We need the plain side of a camera yoke; the motor is on the other side. This one carries the camera cradle's free end and limits its tilt to 90° up and 45° down, since the motor has no end switches.

Datum: the tilt axis, seen with the lens to the left. The cradle turns on a shoulder screw with a 6 mm shank, 8 mm long. Its face is 1.5 mm from your part. A 5 mm pin stands 5 mm out of the cradle, 16 mm straight above the axis when the camera looks level. The yoke's base is 52 mm wide and has two M4 threads at ±10 mm, 111 mm below the axis.

The motor can push the pin against its stop with 2 N m. The camera with its lamp weighs about half a kilo. Outdoors, 100 a year.

Pivot, stop and foot can all be cut into one flat plate, so no separate stop piece is needed. It is 6 mm 6061-T6, laser-cut, with only the pivot reamed. With the 1.5 mm gap, 6 mm leaves half a millimetre of end play under the shoulder screw's head.

The stop is a curved slot round the pivot, 16 mm out and 5.6 mm wide. The pin starts at the top, moves 90° backward as the lens rises and 45° forward as it dips, so the slot spans 135°. Being 0.6 mm wider than the pin, it lets it go one degree further at each end. Normal travel never touches the stop.

At 2 N m the pin presses with 125 N on 3.5 mm of its length: 7 MPa. Outside the slot 7 mm of plate remain.

The plate is as wide as the base, 52 mm, with a round top. Two 4.5 mm holes take the foot screws.

The model, in CadQuery:

```python
"""Yoke arm. The tilt axis runs along y at x = 0, z = 557; the level camera looks toward -x."""

import math

import cadquery as cq

TILT_RANGE, TILT_STOP_R = (-45, 90), 16
YOKE_Z = 440
YOKE_T = 12
TILT_Z = 557
YOKE_R = 26
YOKE_IN = 28.5
ARM_T = 6
CLEAR = {3: 3.4, 4: 4.5, 5: 5.5, 6: 6.6, 8: 9}


def around_tilt(r, angle):
    a = math.radians(angle)
    return r * math.cos(a), TILT_Z + r * math.sin(a)


def yoke_feet():
    return [(x, YOKE_Z + YOKE_T / 2) for x in (-10, 10)]


# A sketch plane with x and z as drawn from the left; it extrudes toward -y.
side = cq.Workplane("XZ", origin=(0, YOKE_IN + ARM_T, 0))

arm = (
    side.moveTo(-YOKE_R, TILT_Z)
    .lineTo(-YOKE_R, YOKE_Z - 3)
    .lineTo(YOKE_R, YOKE_Z - 3)
    .lineTo(YOKE_R, TILT_Z)
    .threePointArc((0, TILT_Z + YOKE_R), (-YOKE_R, TILT_Z))
    .close()
    .extrude(ARM_T)
    .edges("|Y and <Z")
    .fillet(3)
)

arm = arm.copyWorkplane(side).pushPoints(yoke_feet()).circle(CLEAR[4] / 2).cutBlind(ARM_T)
arm = arm.copyWorkplane(side).pushPoints([(0, TILT_Z)]).circle(6.1 / 2).cutBlind(ARM_T)

# the stop pin meets the slot's ends a degree beyond the range
start, end = 90 - TILT_RANGE[1], 90 - TILT_RANGE[0]
middle = (start + end) / 2
inner, outer = TILT_STOP_R - 5.6 / 2, TILT_STOP_R + 5.6 / 2
stop_slot = (
    side.moveTo(*around_tilt(outer, start))
    .threePointArc(around_tilt(outer, middle), around_tilt(outer, end))
    .tangentArcPoint(around_tilt(inner, end), relative=False)
    .threePointArc(around_tilt(inner, middle), around_tilt(inner, start))
    .tangentArcPoint(around_tilt(outer, start), relative=False)
    .close()
    .extrude(ARM_T)
)

result = arm.cut(stop_slot)
```
